Background: a light robot car for schools steers by driving its two wheels unequally, and turns on the spot against the drag of its sliding nose. This part is what the driven wheels run on.

- It fits a rigid rim with a 65 mm seat, 20 mm wide. Round the middle of the seat runs a bead, 3 mm wide at its foot and 0.6 mm high, with 45 degree flanks.
- Diameter over the tread, once fitted: 70 to 72 mm.
- Each wheel carries 0.9 to 1.7 N. Turning on the spot needs a grip of about 0.6 on smooth, dry floors.
- It must stay on under a 9 N sideways knock, without glue, and pupils must be able to fit it by hand.
- 20,000 a year.

Grip on a smooth floor and a fit without glue both call for a soft, elastic ring, so I use natural rubber, compression moulded.

The bore is moulded at 63.6 mm, about 2 % under the seat. That holds the tyre tight, yet hands can stretch it over. A groove matching the bead locks it sideways. The width is 19.6 mm, so the rim stands 0.2 mm proud on each side and shields the edges.

The tread is moulded at 70 mm and grows by a little over 1 mm when stretched on, which stays within the range. It has 90 straight ribs, 0.7 mm deep, over 2.5 mm of solid rubber. The ribs run straight across, so the mould can part at one side face. Only the groove is undercut, and the rubber strips off the core there.

CAD program (CadQuery, mm):

```python
"""Wheel tyre."""

import math
import cadquery as cq

AXLE_Z = 35
TYRE_D, TYRE_W = 2 * AXLE_Z, 19.6
TYRE_RIBS, RIB_DEPTH = 90, 0.7
TYRE_STRETCH = 1.4  # the tyres' bores are moulded 2 % under their seats
RIM_D = 65
BEAD_W, BEAD_H = 3, 0.6  # keeps the tyre on


def polar(radius, angle):
    return radius * math.cos(math.radians(angle)), radius * math.sin(math.radians(angle))


def bead(radius):
    """The corners of the bead round a wheel's rim, from below to above."""
    return [(radius, -BEAD_W / 2), (radius + BEAD_H, BEAD_H - BEAD_W / 2), (radius + BEAD_H, BEAD_W / 2 - BEAD_H), (radius, BEAD_W / 2)]


crest, bore, step = TYRE_D / 2, (RIM_D - TYRE_STRETCH) / 2, 360 / TYRE_RIBS
rib = [(crest - RIB_DEPTH, -0.35), (crest, -0.2), (crest, 0.2), (crest - RIB_DEPTH, 0.35)]  # radius, part of a step

seat = (
    cq.Workplane("XZ")
    .polyline([(0, -TYRE_W / 2), (bore, -TYRE_W / 2), *bead(bore), (bore, TYRE_W / 2), (0, TYRE_W / 2)])
    .close()
    .revolve(360, (0, 0), (0, 1))
)
tyre = (
    cq.Workplane("XY")
    .polyline([polar(r, (k + part) * step) for k in range(TYRE_RIBS) for r, part in rib])
    .close()
    .extrude(TYRE_W / 2, both=True)
    .cut(seat)
)

result = tyre
```
